- Closes the top housing of a hanging camera gimbal and carries the whole gimbal from the plate above.
- Datum: motor axis, and the joint face of the housing below; y toward the housing's neck.
- Housing outline: half-round of 13.5 mm radius, 27 mm wide to y 20.2, narrowing to 21 mm at y 25, ending at 29.8.
- Housing fixings: M2 threads on a 10.3 mm radius at 30°, 150° and 270°; two M1.6 screws come up at (±11, 17) and stand 2.9 mm proud. Locating lips of 12.26 mm radius stand 0.8 mm high.
- Inside: a driver board whose top is at 4.8 mm, with screw heads to 6.1 mm. Six wires leave at the neck's end.
- Carrying plate: underside at 3.4 mm, with 2.2 mm holes at (±18.2, 8.8) and (0, −20.2). An opening in it lets this part through; 15 mm of height is free.
- Load: 260 g hanging; 1 N·m from a hand.
- Yearly need: 5,000.

All the gimbal's weight passes from the housing into three plate screws, so the cover is a structural shell. It is milled from 6061-T6 and anodised, with walls of 1.2 mm and a roof of 1.0 mm.

Three lugs reach out under the plate. They are 4.6 mm wide and 3.4 mm thick, which puts their tops level with the plate's underside. If 1 N·m tips the gimbal, the front lug takes about 34 N (1000 / 29) some 6.7 mm from the wall, or 26 MPa at its root. Their roots are rounded.

Inside, three pillars carry the countersunk M2 screws down to the housing, and two bosses are threaded for the M1.6 screws near the neck. The ceiling lies at 6.8 mm, 0.7 mm above the board's screw heads. It is a single level, as nothing is bolted to this cover's end. A notch 7 mm wide and 2.8 mm high lets the wires out. The rim has a 0.4 mm chamfer.

CAD program (CadQuery, mm):

```python
"""Yaw cover. The joint face with the housing lies at z = 18.6; z points up, toward the roof."""

import math
import cadquery as cq

M2 = 2
M2_CLEAR = 2.2
M2_SINK = 4
M16 = 1.6
M16_CORE = 1.25
TRIAD = (30, 150, 270)  # cover screws
MOTOR_D = 27
MOTOR_R = MOTOR_D / 2
SPLIT_Z = 18.6
TOP_Z = 26.4
SHOULDER_Y, NECK_Y, END_Y, NECK_W, NECK_BLEND = 20.2, 25, 29.8, 21, 3.2
YAW_CHAMFER = 0.4
COVER_PCR = 10.3
SIDE_SCREW = (11, 17)
WALL = 1.2
CEILING_Z = 25.4
CORNER_R = 1.6
PILLAR_W, SIDE_BOSS_W = 4.2, 3.6
SIDE_THREAD = 3.5
SIDE_DRILL = 4.6
NOTCH_W, NOTCH_Z = 7, 21.4  # the wires' way out
LUGS, LUG_W, LUG_Z = ((18.2, 8.8), (-18.2, 8.8), (0, -20.2)), 4.6, 22  # under the carrying plate


def polar(r, angle):
    return r * math.cos(math.radians(angle)), r * math.sin(math.radians(angle))


def circle_of(r, angles):
    return [polar(r, a) for a in angles]


def both(x, y):
    return [(x, y), (-x, y)]


def level(z):
    return cq.Workplane("XY", origin=(0, 0, z))


def near(shapes, *points):
    return [min(shapes, key=lambda s: (s.Center() - cq.Vector(*p)).Length) for p in points]


def case_outline():
    side = [(MOTOR_R, 0), (MOTOR_R, SHOULDER_Y), (NECK_W / 2, NECK_Y), (NECK_W / 2, END_Y)]
    wire = (
        level(SPLIT_Z)
        .moveTo(-MOTOR_R, 0)
        .threePointArc((0, -MOTOR_R), (MOTOR_R, 0))
        .polyline(side[1:] + [(-x, y) for x, y in side[:0:-1]], includeCurrent=True)
        .close()
        .val()
    )
    wire = wire.fillet2D(NECK_BLEND, near(wire.Vertices(), *both(NECK_W / 2, NECK_Y)))
    return level(SPLIT_Z).newObject([wire]).toPending()


def cover_room():
    """Inside of the cover, round its pillars and the bosses of the side screws."""
    height = CEILING_Z - SPLIT_Z
    room = case_outline().offset2D(-WALL).extrude(height)
    # Round-nosed bosses that run outward from a circle into the wall.
    for angle in TRIAD:
        room = room.cut(
            level(SPLIT_Z)
            .pushPoints([polar(COVER_PCR + PILLAR_W, angle)])
            .slot2D(3 * PILLAR_W, PILLAR_W, angle)
            .extrude(height)
        )
    x, y = SIDE_SCREW
    room = room.cut(
        level(SPLIT_Z)
        .pushPoints(both(x * 1.2, y))
        .slot2D(0.4 * x + SIDE_BOSS_W, SIDE_BOSS_W)
        .extrude(height)
    )
    # A pocket with the corners that a cutter leaves.
    return (
        room.faces("<Z")
        .wires()
        .toPending()
        .offset2D(-CORNER_R)
        .offset2D(CORNER_R)
        .extrude(height, combine=False)
    )


def make_shell():
    """The cover without its lugs."""
    notch = (
        level(SPLIT_Z)
        .moveTo(0, END_Y)
        .box(NOTCH_W, 4 * WALL, NOTCH_Z - SPLIT_Z, centered=(True, True, False))
    )
    side_screws = level(SPLIT_Z).pushPoints(both(*SIDE_SCREW))
    return (
        case_outline()
        .extrude(TOP_Z - SPLIT_Z)
        .faces(">Z")
        .edges("not >Y")
        .chamfer(YAW_CHAMFER)
        .cut(cover_room())
        .cut(notch)
        .faces(">Z")
        .workplane(origin=(0, 0, TOP_Z))
        .pushPoints(circle_of(COVER_PCR, TRIAD))
        .cskHole(M2_CLEAR, M2_SINK, 90)
        .cut(side_screws.circle(M16 / 2).extrude(SIDE_THREAD))
        .cut(level(SPLIT_Z).pushPoints(both(*SIDE_SCREW)).circle(M16_CORE / 2).extrude(SIDE_DRILL))
    )


def make_lugs():
    height = LUG_Z - SPLIT_Z
    lugged = case_outline().extrude(height)
    for x, y in LUGS:
        lugged = lugged.union(
            level(SPLIT_Z)
            .pushPoints([(x / 2, y if x else y / 2)])
            .slot2D(abs(x or y) + LUG_W, LUG_W, 0 if x else 90)
            .extrude(height)
        )
    roots = both(LUG_W / 2, -MOTOR_R) + both(MOTOR_R, LUGS[0][1] - LUG_W / 2) + both(MOTOR_R, LUGS[0][1] + LUG_W / 2)
    lugged = lugged.newObject(near(lugged.edges("|Z").vals(), *roots)).fillet(CORNER_R + 0.5)
    return lugged.cut(case_outline().extrude(height))


cover = (
    make_shell()
    .union(make_lugs())
    .cut(level(SPLIT_Z).pushPoints(LUGS).circle(M2 / 2).extrude(LUG_Z - SPLIT_Z))
)

result = cover
```
